Design the body of an air-driven rack and pinion rotary actuator. Datum: shaft axis at mid-height, z along the shaft.

- Two 55 x 13 bearings, inner faces at z ±20.8, each held by a 0.2 shim and a 55 x 2 bore circlip. The shaft enters along z with them on; its pinion is 50 across.
- Two 41.22 round racks slide along x at y ±31.75, each pushing outward with up to 2.6 kN.
- Four tubes, 55 outside, on the rack axes, ending at x ±38.1. Round each, four 5/16-24 rods on a 46.7 square enter 12.7 deep from x ±50.8, at 6.3 kN each.
- Machine bolts, 3/8-16 UNC: 63.5 (x) by 88.9 (y) on faces at z ±38.1; a 50.8 square on the face at y +63.5.
- A 1/8-27 NPTF breather on the -y side.

Shaft thrust is 1,100 N. Greased for life. 800 a year.

The body must guide two racks and line up two bearings, so I mill it from 6061-T6 bar, 101.6 x 127 x 76.2 mm, and hard anodise it all over. The coated 41.3 mm bores are the racks' bearings: 2.6 kN over 76.2 x 41.3 mm is 0.8 MPa.

One through bore of 55.04 mm takes both bearings, which keeps them in line and lets the shaft slide in. The circlip grooves leave a 2.1 mm lip; 1,100 N shears it at 2.9 MPa.

Tube seats are 55.1 mm and 12.7 mm deep. The rod threads pass them with 1.5 mm of wall. Base holes are threaded only 11 mm deep, so that their drillings stop 1.3 mm short of the holes in the z faces.

The breather's 4 mm passage meets the front rack's bore, where the rack would cover it. A 5 mm channel along that bore leads the air to the tube seat.

CAD program (CadQuery, mm):

```python
"""Housing."""

import math
import cadquery as cq

INCH = 25.4


class Thread:
    def __init__(self, name, d, pitch, drill, taper=0):
        self.name = name
        self.d = d
        self.pitch = pitch
        self.drill = drill
        self.taper = taper  # 1 in so many, on the diameter


MOUNT_THREAD = Thread("3/8-16 UNC", 9.525, INCH / 16, 7.95)
ROD_THREAD = Thread("5/16-24 UNF", 7.94, INCH / 24, 6.9)
PIPE_TAPER = 16
VENT_THREAD = Thread("1/8-27 NPTF", 10.24, INCH / 27, 8.7, PIPE_TAPER)  # taper tapped; drawn plain
DRILL_POINT = 140
SINK = 0.3  # lead-in at the mouth of a tapped hole
EDGE = 0.4  # broken edges
LEAD_IN = 0.5
HOUSING_X, HOUSING_Y, HOUSING_Z = 4 * INCH, 5 * INCH, 3 * INCH
RACK_SPACING = 2.5 * INCH
RACK_BORE = 41.3  # hard anodised and greased, it is the rack's bearing; the coat takes 0.025 of the play
TUBE_SEAT_D, TUBE_SEAT_DEPTH = 55.1, 12.7
FACE_PATTERN = (2.5 * INCH, 3.5 * INCH)
FACE_DEPTH = 12.7
BASE_PATTERN, BASE_DEPTH = (2 * INCH, 2 * INCH), 11  # base mounting, clear of the tie rod holes
ROD_SQUARE = 46.7
ROD_TAP_DEPTH = 14.5
VENT_Z = 17.5
VENT_DEPTH, VENT_PASSAGE_D, VENT_PASSAGE_DEPTH = 8.4, 4, 25  # tapped so deep that the plug wedges just under the face
CHANNEL_D, CHANNEL_Y, CHANNEL_DEPTH = 5, -44.2, 54  # leads from the vent along the front rack
BEARING_OD = 55
BEARING_W = 13
BEARING_BORE = BEARING_OD + 0.04  # H7 once anodised: the shaft slides in and out with both bearings on it
BEARING_Z = 20.8  # inner face from the middle
SHIM_T = 0.2


class Circlip:
    def __init__(self, groove, slot, t, lug, back, hole, gap):
        self.groove = groove
        self.slot = slot
        self.t = t
        self.lug = lug
        self.back = back
        self.hole = hole
        self.gap = gap


BEARING_CLIP = Circlip(groove=58, slot=2.15, t=2, lug=6.8, back=5, hole=2.5, gap=8)
CLIP_Z = BEARING_Z + BEARING_W + SHIM_T
CLIP_GROOVE_TOP = CLIP_Z + BEARING_CLIP.t  # the lip beyond is shorter than the standard's; rated thrust bends it by 6 MPa


def point_length(d):
    return d / 2 / math.tan(math.radians(DRILL_POINT / 2))


def drill_depth(thread, depth):
    """Full-diameter depth of the tap drill under a blind thread."""
    return round(depth + 1.6 * thread.pitch, 1)


def turned(*profile):
    """Solid of revolution about Z from (radius, z) points."""
    return cq.Workplane("XZ").polyline(profile).close().revolve().val()


def drilled_hole(d, depth):
    """Blind hole with the drill's point, down from the origin."""
    return turned((0, 0), (d / 2, 0), (d / 2, -depth), (0, -depth - point_length(d)))


def lead_in(d, size=LEAD_IN):
    """45 degree mouth of a hole."""
    return turned((0, 0), (d / 2 + size, 0), (d / 2, -size), (0, -size))


def tapped_hole(thread, depth, sink=SINK):
    """Countersunk blind thread, down from the origin."""
    drilled = drill_depth(thread, depth)
    return turned(
        (0, 0),
        (thread.d / 2 + sink, 0),
        (thread.d / 2, -sink),
        (thread.d / 2, -depth),
        (thread.drill / 2, -depth),
        (thread.drill / 2, -drilled),
        (0, -drilled - point_length(thread.drill)),
    )


broad_faces = [cq.Plane((0, 0, side * HOUSING_Z / 2), (1, 0, 0), (0, 0, side)) for side in (1, -1)]
tube_faces = [cq.Plane((side * HOUSING_X / 2, 0, 0), (0, 1, 0), (side, 0, 0)) for side in (1, -1)]
base_face = cq.Plane((0, HOUSING_Y / 2, 0), (1, 0, 0), (0, 1, 0))
vent_face = cq.Plane((0, -HOUSING_Y / 2, 0), (1, 0, 0), (0, -1, 0))

racks = [(-RACK_SPACING / 2, 0), (RACK_SPACING / 2, 0)]
rods = [(y + i * ROD_SQUARE / 2, j * ROD_SQUARE / 2) for y, _ in racks for i in (-1, 1) for j in (-1, 1)]

housing = (
    cq.Workplane("XY")
    .box(HOUSING_X, HOUSING_Y, HOUSING_Z)
    .edges()
    .chamfer(EDGE)
    .faces(">Z")
    .workplane(origin=(0, 0, HOUSING_Z / 2))
    .hole(BEARING_BORE)  # both bearing seats in one bore
)

for face in broad_faces:
    groove = (
        cq.Workplane(face)
        .workplane(offset=CLIP_GROOVE_TOP - HOUSING_Z / 2)
        .circle(BEARING_CLIP.groove / 2)
        .extrude(-BEARING_CLIP.slot)
    )
    housing = (
        housing.cut(cq.Workplane(face).pushPoints([(0, 0)]).eachpoint(lead_in(BEARING_BORE), True))
        .cut(groove)
        .cut(cq.Workplane(face).rarray(*FACE_PATTERN, 2, 2).eachpoint(tapped_hole(MOUNT_THREAD, FACE_DEPTH), True))
    )

housing = housing.cut(
    cq.Workplane("YZ").pushPoints(racks).circle(RACK_BORE / 2).extrude(HOUSING_X / 2, both=True)
)
tube_seat = turned(
    (0, 0),
    (TUBE_SEAT_D / 2 + LEAD_IN, 0),
    (TUBE_SEAT_D / 2, -LEAD_IN),
    (TUBE_SEAT_D / 2, -TUBE_SEAT_DEPTH),
    (RACK_BORE / 2 + LEAD_IN, -TUBE_SEAT_DEPTH),
    (RACK_BORE / 2, -TUBE_SEAT_DEPTH - LEAD_IN),
    (0, -TUBE_SEAT_DEPTH - LEAD_IN),
)
for face in tube_faces:
    housing = housing.cut(cq.Workplane(face).pushPoints(racks).eachpoint(tube_seat, True)).cut(
        cq.Workplane(face).pushPoints(rods).eachpoint(tapped_hole(ROD_THREAD, ROD_TAP_DEPTH), True)
    )

housing = housing.cut(
    cq.Workplane(base_face).rarray(*BASE_PATTERN, 2, 2).eachpoint(tapped_hole(MOUNT_THREAD, BASE_DEPTH), True)
)

# vent of the gear chamber
vent = cq.Workplane(vent_face).pushPoints([(0, VENT_Z)])
housing = housing.cut(vent.eachpoint(tapped_hole(VENT_THREAD, VENT_DEPTH), True)).cut(
    vent.eachpoint(drilled_hole(VENT_PASSAGE_D, VENT_PASSAGE_DEPTH), True)
)
housing = housing.cut(
    cq.Workplane(tube_faces[0])
    .pushPoints([(CHANNEL_Y, VENT_Z)])
    .eachpoint(drilled_hole(CHANNEL_D, CHANNEL_DEPTH), True)
)

result = housing
```
